What the closed fingers of a prosthetic hand press a handle against is a painted nylon mound, flat on top over 33 x 43 mm with 6.5 mm corners. It needs a surface that grips and can be renewed. From the middle of that flat, with x toward the fingers and y toward the little finger, a cover screw with a 3.8 mm head sits in a 4.4 mm well at x 5.5, y -10 mm, and a clinic must reach it without spoiling the surface. Grip force is about 40 N, and the hand meets kitchen grease, sweat and grit. The yearly need is 200.

Grease rules out natural rubber, so I take NBR sheet, 1.5 mm thick. A round handle bears on a strip and not on the whole pad: if that is 3 mm wide and 42 mm long, 40 N over about 126 mm² is 0.3 MPa. That is still little for NBR, so thickness is a matter of wear and feel, not strength.

The outline is 32 x 42 mm with 6 mm corners. It stops 0.5 mm inside the mound's flat all round, which keeps its edge from hanging over the slope, where a handle would peel it. A 5 mm hole over the screw's well lets head and key through, so the cover opens with the pad in place. The pad is flat, so it is laser-cut without a die, and it is bonded down.

The part in build123d (millimetres):

```python
"""Palm pad."""

from build123d import *

FINGER_PITCH = 19
PALM_SCREWS = [(10, 13, -19), (10, -13, -19), (71, FINGER_PITCH, -14.5), (71, -FINGER_PITCH, -14.5)]
PAD_AT = (65.5, 9, -30)
PAD_SIZE = (32, 42)
PAD_T = 1.5
PAD_R = 6
ADD = Mode.ADD
CUT = Mode.SUBTRACT
STANDING = (Align.CENTER, Align.CENTER, Align.MIN)
HERE = Location()
OVER = Rot(180, 0, 0)


def boss(d, z0, z1, *places, mode=ADD):
    """A cylinder from z0 to z1 along the z of each place."""
    with Locations(*(place * Pos(0, 0, z0) for place in places or [HERE])):
        Cylinder(d / 2, z1 - z0, align=STANDING, mode=mode)


def hole(d, z0, z1, *places):
    boss(d, z0, z1, *places, mode=CUT)


def pad(x0, x1, y0, y1, z0, z1, r=0, at=HERE, mode=ADD):
    """A block whose upright corners have the radius r."""
    with BuildSketch(Plane(at * Pos((x0 + x1) / 2, (y0 + y1) / 2, z0)), mode=Mode.PRIVATE) as plan:
        RectangleRounded(x1 - x0, y1 - y0, r) if r else Rectangle(x1 - x0, y1 - y0)
    extrude(plan.sketch, z1 - z0, mode=mode)


def slab(length, width, z0, z1, r=0, at=HERE, mode=ADD):
    pad(-length / 2, length / 2, -width / 2, width / 2, z0, z1, r, at, mode)


PAD_SEAT = Pos(*PAD_AT) * OVER

with BuildPart() as piece:
    slab(*PAD_SIZE, 0, PAD_T, PAD_R)
    hole(5, -30, 0, PAD_SEAT.inverse() * Pos(*PALM_SCREWS[2]))

result = piece.part
```
